Each of a serving robot's three drive wheels needs a shaft that carries it between two ball bearings and brings in the torque. Take the wheel's middle as zero. The bought wheel has a polyamide (PA6) hub 39 mm long with a 15 mm bore and a 5 mm keyway. The bearings have 12 mm bores and 8 mm wide inner rings, whose faces towards the wheel lie at -19.5 and +19.9 mm. Beyond the second bearing, a gearbox's hollow steel shaft, 12 mm bore with a 4 mm keyway, starts against the inner ring at +27.9 mm and ends at +64.5 mm. The wheel bears up to 350 N and sees 5 N m at peak in both directions. Both inner rings must be held fast along the shaft. We build 75 a year, for indoor use.

Torque that reverses and pressed keys call for steel, so the axle is C45, turned, ground on its seats and blackened.

The middle is 15 mm in diameter and 39.4 mm long, which leaves the hub 0.4 mm of play. Its ends form shoulders for the bearings, so a screw and washer at each end clamp the inner rings against steel, the second one through the hollow shaft, and never squeeze the wheel. For this the 12 mm ends stop 0.5 mm short, at -27 and +64 mm, and each has an M5 thread 11 mm deep.

Keyways of 5 x 25 and 4 x 25 mm take the torque. At the wheel, 5 N m is 667 N on 20 mm of straight key, about 17 MPa with 2 mm of height in the hub, whose polyamide yields at about 40 MPa when moist. In the plain 12 mm section the shear is 15 MPa.

The part in CadQuery (millimetres):

```python
"""Axle."""

import cadquery as cq

AXLE_D = 12
WHEEL_SEAT = 15  # the axle's middle
AXLE_SHOULDERS = (-19.5, 19.9)  # the inner rings are clamped on them, and the hub has 0.4 of play between
WHEEL_KEY = (5, 25, 3)  # DIN 6885: width, length, depth in the shaft
AXLE_KEY = (4, 25, 2.5)  # DIN 6885, in the gearbox
AXLE_KEY_X = 47
AXLE_X = (-27, 64)  # ends of the axle
PITCH = {3: 0.5, 4: 0.7, 5: 0.8, 6: 1.0, 8: 1.25}


def rod(d, z0, z1, edge=0.5):
    """A plain turned outside with broken edges."""
    return (
        cq.Workplane("XY", origin=(0, 0, z0))
        .circle(d / 2)
        .extrude(z1 - z0)
        .faces("<Z or >Z")
        .edges()
        .chamfer(edge)
    )


def blind_thread(body, end, size, depth):
    return (
        body.faces(end)
        .workplane(origin=(0, 0, 0))
        .cboreHole(size - PITCH[size], size, depth, depth + 3 * PITCH[size])
    )


def keyway(z, d, key):
    """A sunk keyway along z, on the +x side."""
    width, length, depth = key
    return cq.Workplane("YZ", origin=(d / 2, 0, z)).slot2D(length, width, 90).extrude(-depth)


axle = rod(AXLE_D, *AXLE_X).union(rod(WHEEL_SEAT, *AXLE_SHOULDERS, 0.3))
for end in ("<Z", ">Z"):
    axle = blind_thread(axle, end, 5, 11)
axle = axle.cut(keyway(0, WHEEL_SEAT, WHEEL_KEY))
axle = axle.cut(keyway(AXLE_KEY_X, AXLE_D, AXLE_KEY))

result = axle
```
